Two 1.4 mm switch leads run down inside the gripper's body to the fingers, past moving parts. Design one piece that guides both; 1,200 a year, some grease.

Datum: body's middle plane y = 0, tilt axis z = 0, mm. It lies on a ledge at y 9.5, 42.4 wide, with two M2 threads on one side at |x| 18.8, z −64 and −68.4. A sensor board takes the other side beyond |x| 11, down to z −78. The back cover closes over it at y 16.5, and at 13.1 below z −81.6. The nut's key, 8 wide, passes right through between z −64.5 and −94.4. Levers move below y 7.5, and the heads of the nut's two screws below y 8.8. Finger hubs leave |x| < 16.5, and z above −103.4.

The leads arrive at x ±6.5. Each must be gripped lightly and leave outward, 55° from straight down, into a free arch. Bends at rest need a 4.2 mm radius.

The piece needs thin walls, curved channels and gripping ribs, but carries almost no load. At 1,200 a year I have it sintered from PA12, without a mould.

A floor 1 mm thick keeps the leads off the levers. On it stand two mirrored channels, 1.6 mm wide and open toward the back, so a lead is pressed in and the cover then shuts it in. The body ends 0.2 mm under the cover at both its levels.

A slot 9 mm wide lets the nut's key through. It runs to z −96.4, 2 mm past the key's lowest point, and a bridge below joins the two halves.

In each channel two pairs of round ribs narrow the way to 1.1 mm and squeeze the lead by 21%. The channel then bends outward by 55° on a 6 mm radius and opens in a rounded mouth.

The upper part is 21.2 mm wide to clear the sensor board, the lower part 32 mm. One ear, 1 mm thick, takes both screws.

The part in FreeCAD (millimetres):

```python
"""Lead guide. Two channels, shut by the back cover, keep the switch leads off nut and levers, pinch them and aim them past the inner pivots. Here x points to the side with the two M2 threads, y is the height from the tilt axis (the brief's z), and z = 0 is the ledge at the brief's y 9.5, counted toward the back cover."""

import FreeCAD as App
import Part
from FreeCAD import Vector
from math import cos, radians, sin

SIDES = (1, -1)


def polar(radius, angle):
    return Vector(radius * cos(radians(angle)), radius * sin(radians(angle)), 0)


FRAME_T = 33
WINDOW_Z = -81.5
WINDOW_W = 26.2
KEY_W = 8
SENSOR_Y, LEDGE_W = 9.5, 42.4
BEARING_W = 6
BEARING_TOP = -50
SHOULDER_Z = BEARING_TOP - 2 * BEARING_W
SCREW_L = 34.4
SCREW_END = SHOULDER_Z - SCREW_L
SWITCH_LEAD_X = 6.5
GUIDE_T, GUIDE_TOP, GUIDE_STEP, GUIDE_END, GUIDE_NECK, GUIDE_SIDE = 1, -64.5, -78.5, -102, 10.6, 16
LEAD_WAY, LEAD_BEND, LEAD_PINCH, PINCH_R, MOUTH_R = 1.6, 6, 1.1, 0.6, 0.5
GUIDE_BEND, GUIDE_AIM, GUIDE_RIBS = -95, 55, (-88, -93)
GUIDE_TAPS = [(-18.8, z) for z in (-64, -68.4)]


def span(x0, x1, y0, y1, height):
    """A box between two x and two y, from z = 0 up."""
    return Part.makeBox(x1 - x0, y1 - y0, height, Vector(x0, y0, 0))


def band(width, y0, y1, height):
    return span(-width / 2, width / 2, y0, y1, height)


def lead_way(length, aim, height):
    """The way of a lead that comes down the y axis and bends toward +x by that angle from the origin on. It opens out at a rounded mouth."""
    half = LEAD_WAY / 2
    centre = Vector(LEAD_BEND, 0, 0)
    mouth = centre + polar(LEAD_BEND, 180 + aim)
    across, out = polar(GUIDE_SIDE, aim), polar(GUIDE_SIDE, aim - 90)
    outer = [centre + polar(LEAD_BEND + half, 180 + a) for a in (0, aim / 2, aim)]
    inner = [centre + polar(LEAD_BEND - half, 180 + a) for a in (aim, aim / 2, 0)]
    opening = Part.makePolygon([outer[-1], mouth - across, mouth - across + out, mouth + across + out, mouth + across, inner[0]])
    straight = Part.makePolygon([inner[-1], Vector(half, length, 0), Vector(-half, length, 0), outer[0]])
    outline = Part.Wire([Part.Arc(*outer).toShape()] + opening.Edges + [Part.Arc(*inner).toShape()] + straight.Edges)
    way = Part.Face(outline).extrude(Vector(0, 0, height))
    middle = mouth + Vector(0, 0, height / 2)
    corners = [e for e in way.Edges if abs(e.CenterOfMass.distanceToPoint(middle) - half) < 1e-4]
    return way.makeFillet(MOUTH_R, corners)


key, ear = KEY_W / 2 + 0.5, LEDGE_W / 2 - 0.3
floor_t = WINDOW_W / 2 - SENSOR_Y - 0.2
guide = band(2 * GUIDE_NECK, GUIDE_STEP, GUIDE_TOP, floor_t).multiFuse([
    band(2 * GUIDE_SIDE, GUIDE_END, GUIDE_STEP, floor_t),
    band(2 * GUIDE_NECK, WINDOW_Z + 0.5, GUIDE_TOP, FRAME_T / 2 - SENSOR_Y - 0.2),
]).removeSplitter()
guide = guide.cut(band(2 * key, SCREW_END, GUIDE_TOP, FRAME_T))

# Channels, with the ribs that pinch the leads
way = lead_way(GUIDE_TOP - GUIDE_BEND, GUIDE_AIM, FRAME_T)
way.translate(Vector(SWITCH_LEAD_X, GUIDE_BEND, GUIDE_T))
for s in SIDES:
    for z in GUIDE_RIBS:
        way = way.cut(Part.makeCylinder(PINCH_R, FRAME_T, Vector(SWITCH_LEAD_X + s * (LEAD_PINCH / 2 + PINCH_R), z, GUIDE_T)))
guide = guide.cut(way).cut(way.mirror(Vector(0, 0, 0), Vector(1, 0, 0)))

# Ear with the two screw holes
tab = span(GUIDE_SIDE, ear, GUIDE_TOP - 8, GUIDE_TOP + 2.7, GUIDE_T)
tab = tab.makeFillet(1.6, [e for e in tab.Edges if e.BoundBox.ZLength > GUIDE_T / 2 and e.CenterOfMass.y > GUIDE_TOP])
tab = tab.fuse(span(GUIDE_NECK, ear, GUIDE_TOP - 8, GUIDE_TOP, GUIDE_T)).removeSplitter()
for x, z in GUIDE_TAPS:
    tab = tab.cut(Part.makeCylinder(1.1, GUIDE_T, Vector(-x, z, 0)))

result = guide.fuse(tab).removeSplitter()
Part.show(result)
```
